This mount, 100 a year, carries five hinged circuit boards and a removable cell on a walking insect. With x to the tail, y to the right and z up from the ground, it rests on a foam pad of 13 mm radius, crown at z 13.8, and holds the centre board (18.5 x 16.5 mm, underside z 21.4, with a 9 mm square chip 0.9 mm deep below) above a 20 x 15 x 5 mm cell (its rear 3 mm only 3.6 mm thick, at mid-height) that enters from the right. It must stop the front board (12.5 x 20 mm, axis x -10) level, against a 3 mm foam cushion, and at 15° down; the rear board (7.5 x 15 mm, axis x 10, a 1.75 x 2 mm tab at its right rear corner) at 5° up and 10° down; and the 7.2 mm wings (axes y ±8.7) at 40° down left and 60° right, while a plug at x 16.5, y 5.1 pushes 20 N and pulls 8 N. The hinges are 0.1 mm flex jumpers that lap 1.5 mm under the boards, and the plug's socket has two pins, at x 16.9, y 4.5 and 5.7, that stand 0.8 mm out under the rear board.

Stops in both directions mean hooks and undercuts, and at 100 a year a mould with slides would not pay. I print it in PA12 powder, lying on its floor so that the springy parts bend along the layers.

The base is a tray whose 0.8 mm walls stand 0.4 mm off the cell. Its right floor edge is slit free as a spring 2.6 mm wide; a 0.8 mm lip on it snaps behind the cell. A window in the left wall lets a rod push out a tight cell. Four posts with 1.6 mm square tops carry the centre board. The lintel over the mouth is deeper at the cell's thin end. That part starts at x 7.8: flush with the posts, at x 7.45, it would be only 0.25 mm behind the cell's full thickness, and a cell that lies back by its 0.4 mm play would catch on it by 0.15 mm. Now it clears such a cell by 0.2 mm.

Tapered arms reach forward and back to the boards' lower stops. The rear pair ends in a seat with a flat underside, where tweezers can react the 20 N push. A hook 1.2 mm thick laps the tab by 1.1 mm against the pull. A second hook and the cushion's shelf keep the front board level, two ribs stop the left wing and a toe stops the right one.

CAD program (build123d, mm):

```python
"""Saddle. A tray that takes the cell from the right. Its posts carry the centre board, and its arms, hooks and ribs end the travel of the four outer boards."""

import math
from build123d import *

LEFT, RIGHT = -1, 1
DECK = 21.4  # underside of the centre board over the floor
BOARD_T = 0.6
CENTRE_L, CENTRE_W = 18.5, 16.5
FRONT_W = 20
REAR_L, REAR_W = 7.5, 15
TAB_L = 1.75
WING_W = 7.2
INSIDE_R = 0.5  # the arms start this far beyond the end of a flex jumper
FLEX_T = 0.1
FLEX_LAP = 1.5  # how far a hinge's flex jumper runs in under each board
HINGES = {  # turn: the way it leaves the centre board, from +y; edge: how far out; fold: degrees down as it stands; span: least and most fold
    "front": dict(turn=90, edge=CENTRE_L / 2, width=CENTRE_W, gap=1.5, ways=11, fold=0, span=(0, 15)),
    "rear": dict(turn=-90, edge=CENTRE_L / 2, width=REAR_W, gap=1.5, ways=11, fold=0, span=(-5, 10)),
    "left": dict(turn=180, edge=CENTRE_W / 2, width=CENTRE_L, gap=1, ways=13, fold=35, span=(15, 40)),
    "right": dict(turn=0, edge=CENTRE_W / 2, width=CENTRE_L, gap=1, ways=13, fold=57, span=(0, 60)),  # lifted flat, it uncovers the cell
}
CELL_L, CELL_W, CELL_T = 20, 15, 5  # 501520 pouch, with 0.8 to swell under the main controller
GUARD_T = 3.6
CELL_PLAY, SADDLE_LEAD_IN = 0.4, 0.3
SADDLE_FRONT, SADDLE_Z, SADDLE_H, SADDLE_WALL, SADDLE_R = -11, 13.9, 6.4, 0.8, 0.6
SADDLE_STEP = (2.2, 0.6)  # a bumper on the front wall: in from each side, and out from the wall
SIDE_WALL_END, REAR_WALL_END = 9.8, -2  # the tray's rear left corner is open
WINDOW_L, WINDOW_H = 8, 3  # in the left wall: a rod pushes a tight cell out
POST_W, POST_IN, GLUE_LINE = 1.6, 0.2, 0.1  # set in from the board's edges, clear of the flex jumpers
LINTEL_PLAY, LINTEL_T = 0.3, 0.9  # over the cell at the tray's mouth
LINTEL_DEEP_FROM = 7.8  # 0.2 behind the cell's full thickness when the cell lies back against the rear wall
SILL_W, SILL_SLIT = 2.6, 0.5  # the floor's right edge is a spring: it gives 0.5 as the cell passes the lip, and holds the cell with about 2 N
LIP_L, LIP_H, LIP_PLAY, LIP_RAMP = 6, 0.8, 0.1, 35
ARM_TIP = 1  # depth of an arm or rib at its end
FRONT_ARM_L, FRONT_ARM_DEPTH, FRONT_ARM_Y = 9, 3.6, -3.5  # the left one's place; the right one runs on from the tray's edge
HOOK_L, HOOK_T, HOOK_LAP, HOOK_PLAY = 2.4, 0.9, 0.9, 0.25  # over the front board's right edge
CUSHION_AT, CUSHION_SIZE, CUSHION_SQUEEZE = (-2.7, 2.5), (2, 10, 3), 0.3  # about 0.5 N: it keeps the front board up against the hook with six times the weight's moment
REAR_ARMS = ((3, 3.8, 1.3), (7, 8.2, 0))  # from y to y, and how far under the board at its stop: either side of the socket's pins
SEAT_FROM, SEAT_Z = 7, 17.4  # the seat joins their ends, behind the pins; its flat underside takes the tweezers that squeeze the plug home
EAR_T, EAR_TOP, EAR_LAP = 1.25, 1.2, 1.1  # the hook over the rear board's tab: wall, top and overlap; its front face leans back as the socket does on the seat
WING_RIB_X, WING_RIB_FROM, WING_RIB_TO = 5, 2, 5.5  # under the left wing
WING_REST_L, WING_REST_Y = 3, 13.3  # a toe of the floor, which the right wing's edge meets
KEEL_L, KEEL_W, KEEL_X, KEEL_DROP = 20, 11, -0.5, 1.2  # it reaches to the rear wall, which brings the plug's force down
PAD_T = 1
PAD_R = 12
PAD_CROWN = 13.8


def along_bend(name, share):
    """The frame on a hinge's upper face, that share of the way across its gap; +y points outward."""
    h = HINGES[name]
    start = Pos(0, 0, DECK) * Rot(0, 0, h["turn"]) * Pos(0, h["edge"], 0)
    if not h["fold"]:
        return start * Pos(0, share * h["gap"], 0)
    radius = h["gap"] / math.radians(h["fold"])
    return start * Pos(0, 0, -radius) * Rot(-share * h["fold"], 0, 0) * Pos(0, 0, radius)


BOARD = {"centre": Pos(0, 0, DECK), **{name: along_bend(name, 1) * Rot(0, 0, -h["turn"]) for name, h in HINGES.items()}}


def at_stop(name, end):
    """An outer board's frame, with its hinge at the upper (0) or the lower (1) end of its span."""
    pivot, h = along_bend(name, 0.5) * Pos(0, 0, -FLEX_T), HINGES[name]
    return pivot * Rot(h["fold"] - h["span"][end], 0, 0) * pivot.inverse() * BOARD[name]


CELL_X, CELL_Z = SADDLE_FRONT + SADDLE_WALL + CELL_PLAY + CELL_L / 2, SADDLE_Z + SADDLE_WALL
SADDLE_REAR, SADDLE_SIDE = 2 * CELL_X - SADDLE_FRONT, CELL_W / 2 + CELL_PLAY + SADDLE_WALL
CUSHION = BOARD["front"] * Pos(*CUSHION_AT, CUSHION_SQUEEZE - CUSHION_SIZE[2])


def block(x, y, z):
    """A box between two limits on each axis."""
    return Solid.make_box(x[1] - x[0], y[1] - y[0], z[1] - z[0], Plane((x[0], y[0], z[0])))


def web(plane, across, corners):
    """A plate with those corners on that plane, between two limits along its normal."""
    with BuildPart() as plate:
        with BuildSketch(plane.offset(across[0])):
            Polygon(*corners, align=None)
        extrude(amount=across[1] - across[0], dir=plane.z_dir)
    return plate.part


def arm(y, corners):
    """A plate along the insect, with corners in x and z."""
    return web(Plane.XZ, (-y[1], -y[0]), corners)


def under(name, end, x, drop=0):
    """x and z of a point on the underside of the front or rear board, at one of its stops."""
    point = (at_stop(name, end) * Pos(x, 0, -drop)).position
    return point.X, point.Z


wall, side, top, far = SADDLE_WALL, SADDLE_SIDE, SADDLE_Z + SADDLE_H, 2 * CENTRE_W
front, rear, seat, roof = SADDLE_FRONT + wall, SADDLE_REAR - wall, CENTRE_W / 2 - POST_IN, CELL_Z + CELL_T + LINTEL_PLAY
with BuildPart() as saddle:
    # Tray, with a lead-in at its mouth and a bumper
    add(block((SADDLE_FRONT, SADDLE_REAR), (-side, side), (SADDLE_Z, top)))
    fillet(saddle.edges().filter_by(Axis.Z).group_by(Axis.Y)[0], SADDLE_R)
    add(block((front, rear), (wall - side, far), (CELL_Z, far)), mode=Mode.SUBTRACT)
    chamfer(saddle.edges().filter_by(Axis.Z).group_by(Axis.Y)[-1].sort_by(Axis.X)[2], SADDLE_LEAD_IN)
    add(block((SIDE_WALL_END, far), (-far, REAR_WALL_END), (CELL_Z, far)), mode=Mode.SUBTRACT)
    with BuildSketch(Plane.XZ.offset(side)):
        with Locations((0, CELL_Z + CELL_T / 2)):
            SlotOverall(WINDOW_L, WINDOW_H)
    extrude(amount=-wall, mode=Mode.SUBTRACT)
    add(block((SADDLE_FRONT - SADDLE_STEP[1], SADDLE_FRONT), (SADDLE_STEP[0] - side, side - SADDLE_STEP[0]), (SADDLE_Z, SADDLE_Z + SADDLE_H / 2)))

    # Keel, which fits the insect's back
    add(block((KEEL_X - KEEL_L / 2, SADDLE_REAR), (-KEEL_W / 2, KEEL_W / 2), (SADDLE_Z - KEEL_DROP, SADDLE_Z)))
    with Locations((0, 0, PAD_CROWN - PAD_R - PAD_T)):
        Cylinder(PAD_R + PAD_T, far, rotation=(0, 90, 0), mode=Mode.SUBTRACT)

    # Posts, and the lintel that ties the two end walls over the mouth
    for s in (LEFT, RIGHT):
        for x in (POST_IN - CENTRE_L / 2, CENTRE_L / 2 - POST_IN - POST_W):
            corners = [(side, roof), (side, top), (seat, DECK - GLUE_LINE), (seat - POST_W, DECK - GLUE_LINE), (seat - POST_W, roof)]
            add(web(Plane.YZ, (x, x + POST_W), [(s * y, z) for y, z in corners]))
    add(block((SADDLE_FRONT, SADDLE_REAR), (seat - POST_W, seat), (roof, roof + LINTEL_T)))
    add(block((LINTEL_DEEP_FROM, SADDLE_REAR), (seat - POST_W, seat), (roof - (CELL_T - GUARD_T) / 2, roof)))  # deeper over the cell's thin end

    # Sprung sill with the cell's lip
    add(block((front, rear), (side - SILL_W - SILL_SLIT, side - SILL_W), (SADDLE_Z, CELL_Z)), mode=Mode.SUBTRACT)
    lip, crest = CELL_W / 2 + LIP_PLAY, CELL_Z + LIP_H
    foot = lip + LIP_PLAY + LIP_H / math.tan(math.radians(LIP_RAMP))
    add(web(Plane.YZ, (CELL_X - LIP_L / 2, CELL_X + LIP_L / 2), [(lip, SADDLE_Z), (foot, SADDLE_Z), (foot, CELL_Z), (lip + LIP_PLAY, crest), (lip, crest)]))

    # Front board: two arms under it, a shelf for its cushion, and a hook over its right edge
    tip, hook = under("front", 1, -FRONT_ARM_L), under("front", 1, HOOK_L - FRONT_ARM_L)
    root = under("front", 1, -FLEX_LAP - INSIDE_R)
    corners = [(front, top), (SADDLE_FRONT, top), root, tip, (tip[0], tip[1] - ARM_TIP), (SADDLE_FRONT, top - FRONT_ARM_DEPTH), (front, top - FRONT_ARM_DEPTH)]
    add(arm((FRONT_ARM_Y - wall / 2, FRONT_ARM_Y + wall / 2), corners))
    add(arm((side - wall, side), corners))
    shelf = CUSHION.position
    add(block((shelf.X - CUSHION_SIZE[0] / 2, SADDLE_FRONT), (FRONT_ARM_Y, side), (shelf.Z - wall, shelf.Z)))
    edge, face = FRONT_W / 2 + HOOK_PLAY, DECK + BOARD_T
    add(arm((side - wall, edge + HOOK_T), [hook, tip, (tip[0], tip[1] - ARM_TIP), (hook[0], tip[1] - ARM_TIP)]))
    corners = [(edge, tip[1]), (edge + HOOK_T, tip[1]), (edge + HOOK_T, face + SADDLE_LEAD_IN), (edge + SADDLE_LEAD_IN, face + HOOK_T), (FRONT_W / 2 - HOOK_LAP, face + HOOK_T),
               (FRONT_W / 2 - HOOK_LAP, face + SADDLE_LEAD_IN), (FRONT_W / 2 - HOOK_LAP + SADDLE_LEAD_IN, face), (edge, face)]
    add(web(Plane.YZ, (tip[0], hook[0]), corners))

    # Rear board: two arms and a seat round the socket's pins take the push on the plug, and a hook over the tab takes the pull
    start, tip, edge = under("rear", 1, SEAT_FROM), under("rear", 1, REAR_L + TAB_L), REAR_W / 2 + HOOK_PLAY
    for *y, drop in REAR_ARMS:
        root, end = under("rear", 1, FLEX_LAP + INSIDE_R, drop), under("rear", 1, REAR_L, drop)
        add(arm(y, [(rear, top), (SADDLE_REAR, top), root, end, (end[0], SEAT_Z), (start[0], SEAT_Z), (SADDLE_REAR, SADDLE_Z), (rear, SADDLE_Z)]))
    add(arm((REAR_ARMS[0][0], edge + EAR_T), [start, tip, (tip[0], SEAT_Z), (start[0], SEAT_Z)]))
    near, out = under("rear", 0, REAR_L + TAB_L - EAR_LAP, -BOARD_T), under("rear", 0, REAR_L + TAB_L, -BOARD_T)
    add(block((start[0], tip[0]), (edge, edge + EAR_T), (SEAT_Z, out[1] + EAR_TOP)))
    lean = (out[1] + EAR_TOP - near[1]) * math.tan(math.radians(HINGES["rear"]["span"][1]))
    add(arm((REAR_W / 2 - EAR_LAP, edge), [near, out, (tip[0], out[1]), (tip[0], out[1] + EAR_TOP), (near[0] + lean, out[1] + EAR_TOP)]))

    # Wings: two ribs from the keel to under the left one, and a toe for the right one
    root, tip = ((at_stop("left", 1) * Pos(0, -out)).position for out in (WING_RIB_FROM, WING_RIB_TO))
    for x in (-WING_RIB_X, WING_RIB_X):
        corners = [(-side, root.Z), (root.Y, root.Z), (tip.Y, tip.Z), (tip.Y, tip.Z - ARM_TIP), (-side, SADDLE_Z - KEEL_DROP), (-KEEL_W / 2, SADDLE_Z - KEEL_DROP), (-KEEL_W / 2, SADDLE_Z), (-side, SADDLE_Z)]
        add(web(Plane.YZ, (x - wall / 2, x + wall / 2), corners))
    rest = (at_stop("right", 1) * Pos(0, WING_W)).position.Z
    add(block((SADDLE_FRONT, SADDLE_FRONT + WING_REST_L), (side, WING_REST_Y), (SADDLE_Z, rest)))
    add(web(Plane.YZ, (SADDLE_FRONT, front), [(side, rest), (WING_REST_Y, rest), (side, CELL_Z + CELL_T / 2)]))

result = saddle.part
```
